When someone fills our chiller by hand, spilt coolant must not run under the cover to the mains parts. A seal is needed between the cover and the plastic well that surrounds the filler, 600 a year. Zero is the middle of the front edge of the cover's notch. The notch is 70 mm wide, has 4 mm corners and is open to the rear. The well's rim lies 2 mm below the cover. Its side walls stand from 35.5 to 38 mm either side of the middle, and its front wall from 0.5 to 3 mm ahead of zero. At the rear the well stays open as a spout, and the rear panel's inner face is 86 mm behind zero. The cover drops on and then slides about 10 mm forward over the rim. It is taken off for service, so the seal has to spring back.

Soft closed-cell foam, such as EPDM sponge, closes the 2 mm gap without lifting a sheet-metal cover. Open cells would soak up the coolant and let it through to the mains side. I take it 3 mm thick, so it is squeezed by a third.

The shape is a U that follows the notch on three sides. The rear stays open, because there the spill has to run out along the spout. The legs are 85 mm long and stop 1 mm short of the rear panel.

The band is 7 mm wide and starts at the notch's edge. The 2.5 mm rim then lies wholly under it, with 0.5 mm of foam inside the well and 4 mm outside. The width also gives enough face for glue. It is stuck to the cover, not to the narrow rim, so it stays in place when the cover slides and comes away with it for service.

A flat U with small corner radii is cut from sheet with a steel-rule die, a cheap tool for 600 a year.

CAD program (CadQuery, mm):

```python
"""Well gasket, as it lies under the cover: +Y is to the rear, and the glued top face is at z = 0.

The origin is midway between the legs' rear ends; the middle of the notch's front edge is at y = -85.
"""

import cadquery as cq

T = 2
DEPTH = 559
REAR = DEPTH - T
NOTCH_W, NOTCH_Y, NOTCH_R = 70, 471, 4
GASKET_W, GASKET_L, GASKET_T = 7, REAR - 1 - NOTCH_Y, 3  # squeezed to 2 between well and cover

opening = (
    cq.Workplane("XY", origin=(0, -GASKET_L, -GASKET_T))
    .box(NOTCH_W, GASKET_L, GASKET_T, centered=(True, False, False))
    .edges("|Z and <Y")
    .fillet(NOTCH_R)
)

gasket = (
    cq.Workplane("XY", origin=(0, -GASKET_L - GASKET_W, -GASKET_T))
    .box(NOTCH_W + 2 * GASKET_W, GASKET_L + GASKET_W, GASKET_T, centered=(True, False, False))
    .edges("|Z and <Y")
    .fillet(NOTCH_R)
    .cut(opening)
)

result = gasket
```
